- Job: hold the outer ring of a joint drive's output bearing in its housing, and carry the rotary seal in front of it.
- Datum is the housing's front face. The housing is Ø82 outside and Ø66 inside, and its wall can be tapped.
- The bearing's outer ring is Ø66 and stands 0.5 above the datum. Its face is free from Ø58.4 outward.
- The seal is Ø61 outside and 2 thick. It runs on a Ø55 collar.
- A link turns past at 3.5 above the datum, over the whole face.
- The bearing passes on a tilting moment of up to 133 N m.
- Indoor robot joint; 900 a year.

The screws must press on the bearing and not on the housing. So the ring touches the race first: its outer rim reaches down round the race but stops 0.15 short of the housing. Tightened, so thin a ring dishes: from under 0.2 kN a screw its rim rests on the housing too, 4 outside the screws, and the race, 4 inside them, gets half of their further force.

The bore is Ø61 for the seal, which leaves a band 2.5 wide on the race. The top lies 3.0 above the housing, 0.5 under the turning link, so no screw head may stand out. Six countersunk M3 screws on Ø74 sit in the middle of the housing's wall. The tilting moment lifts the race's edge with up to 4 × 133 / (6 × 0.066) = 1.3 kN a screw. The rim pries against that, so the worst screw takes twice as much, 2.7 kN, about 530 MPa in its thread. A sunk head bears only some 80% of its class, so the screws must be class 10.9.

At the rim the ring is 2.85 thick. The countersinks take 1.7 of that, so I choose 7075 over a softer alloy. It is turned from tube, drilled, countersunk and anodised.

The part in build123d (millimetres):

```python
"""Large clamp ring. z = 0 is the face of the link that turns past; the housing's front face lies at z = -3.5."""

import math
from types import SimpleNamespace
from build123d import *

FIT = 0.04  # play of a located or bonded seat
NIP = 0.15
LEAD = 0.4  # lead-in chamfers
CLEARANCE = {2: 2.4, 2.2: 2.6, 2.5: 2.9, 2.9: 3.3, 3: 3.4, 4: 4.5, 5: 5.5, 6: 6.6, 8: 9}
GEAR_FLOOR = 1.5


def drive_size(**sizes):
    """A drive's sizes, with the levels that follow from them."""
    s = SimpleNamespace(**sizes)
    s.motor = sizes.get("motor", s)  # the size whose motor, board and rear cover it has
    s.z_race = -s.collar - s.race[2]
    s.z_rib = s.z_race - s.gears
    s.z_mesh = (s.z_race - s.web + s.z_rib + GEAR_FLOOR) / 2  # between the two steps of the planets
    s.relief = 0.5 * (s.gear_d < s.race[1])  # behind the inner race, where the housing's own shoulder takes the outer one
    s.z_stator = s.z_rib - s.rib
    s.z_motor = s.z_stator - s.stator[2]
    s.z_board = s.z_motor - s.posts - s.board
    s.z_lid = s.lid - s.length
    s.ledge_r = s.root_d / 2 + 1.25  # of the rear cover, under the board's inner edge
    s.z_spindle = s.z_motor + 2 * s.ball[2]
    s.bar_end = s.bar_top + s.bar - 1  # the next drive's back, from a fork's axis
    s.bar_mid = (s.bar_top + s.bar_end) / 2
    s.half = (s.length + s.floor + 0.5) / 2  # of the room in a fork
    s.proud = round(max(0, s.idler[2] + 0.8 - s.plate), 1)  # of the bearing on a fork's far side, over its plate
    return s


LARGE = drive_size(
    name="Large", d=82, nose_d=82, flats=82, length=64, collar=3, collar_d=55, seal_d=61, race=(50, 66, 8), gears=19, gear_d=66, module=1, web=2, carrier_d=56, sun_d=18, sun_key=(4, 1.5), rib=2, rib_bore=50, pin_pcd=58, pin_d=4,
    stator=(47, 72, 21), magnets=(40, 46), ball=(17, 26, 5), ball_name="6803", posts=2.5, post_r=31, board=1.6, lid=3, root_d=19.5, well_d=16.5, tube=(10, 11), funnel=7,
    hub_d=16, pilot=22, out_pcd=38, out_m=6, out_post=9, out_thread=11.5, dowel=(5, 14), rear_pcd=77, rear_m=3, rear_angles=(45, 90, 135, 225, 270, 315), rear_thread=9.5, key_d=3, key_angles=(67, 112, 247, 292),
    clamp_pcd=74, clamp_angles=range(30, 360, 60), socket=(13, 26, 10), cores=(2.5, 1.8), groove=8.5, channel=4, floor=5.5, floor_r=42.5, plate=5.5, bar=14, bar_d=88, bar_top=54, bar_m=5, bar_y=11.5, bar_pin=(5, 21), bar_half=26, idler=(30, 41, 5))


def block(x0, x1, y0, y1, z0, z1):
    return Solid.make_box(abs(x1 - x0), abs(y1 - y0), abs(z1 - z0), Plane((min(x0, x1), min(y0, y1), min(z0, z1))))


def outline(corners):
    """A flat face through corners (u, v) or (u, v, radius)."""
    face = Face(Wire.make_polygon([c[:2] for c in corners]))
    face = face if face.normal_at().Z > 0 else -face
    for radius in sorted({c[2] for c in corners if len(c) > 2}):
        face = face.fillet_2d(radius, [v for v in face.vertices() if any(c[2:] == (radius,) and math.dist(c[:2], (v.X, v.Y)) < 1e-6 for c in corners)])
    return face


def turned(profile, plane=Plane.XY):
    """The solid of revolution through corners (radius, height) or (radius, height, edge radius)."""
    return plane * Solid.revolve(Plane.XZ * outline(profile), 360, Axis.Z)


def cut(*shapes):
    add(list(shapes), mode=Mode.SUBTRACT)


def keep(shape):
    add(shape, mode=Mode.INTERSECT)


def polar(radius, *angles):
    return [(radius * math.cos(math.radians(a)), radius * math.sin(math.radians(a))) for a in angles]


def eased(profile, *corners, by=LEAD):
    """A turning profile with the corners of these numbers chamfered."""
    out = []
    for k, p in enumerate(profile):
        near = (profile[k - 1], profile[(k + 1) % len(profile)])
        out += [tuple(round(a + (b - a) * by / math.dist(p, q), 4) for a, b in zip(p, q)) for q in near] if k in corners else [p]
    return out


def through(places, m, depth, sunk=False):
    """Clearance holes under screw heads; a countersink takes the ISO 10642 head."""
    r, head = CLEARANCE[m] / 2, 1.12 * m
    hole = turned([(0, 0), *([(head, 0), (r, r - head)] if sunk else [(r, 0)]), (r, -depth), (0, -depth)])
    return [place * hole for place in places]


def clamp_screws(s):
    return [Pos(x, y, -0.5) for x, y in polar(s.clamp_pcd / 2, *s.clamp_angles)]


def nose_flats(s):
    """Flats on both sides, for a size whose flats are narrower than its nose; this ring has none."""
    if s.flats < s.nose_d:
        keep(block(-s.flats / 2, s.flats / 2, -s.nose_d, s.nose_d, -s.length, 0))


def clamp_ring_profile(s):
    r, bore, seat = s.nose_d / 2, s.seal_d / 2, (s.race[1] + FIT) / 2
    return eased([(bore, -0.5), (r, -0.5), (r, NIP - s.collar - 0.5), (seat, NIP - s.collar - 0.5), (seat, -s.collar), (bore, -s.collar)], 0, 1, by=0.3)


s = LARGE

with BuildPart() as part:
    add(turned(clamp_ring_profile(s)))
    nose_flats(s)
    cut(*through(clamp_screws(s), s.rear_m, s.collar, True))

result = part.part
```
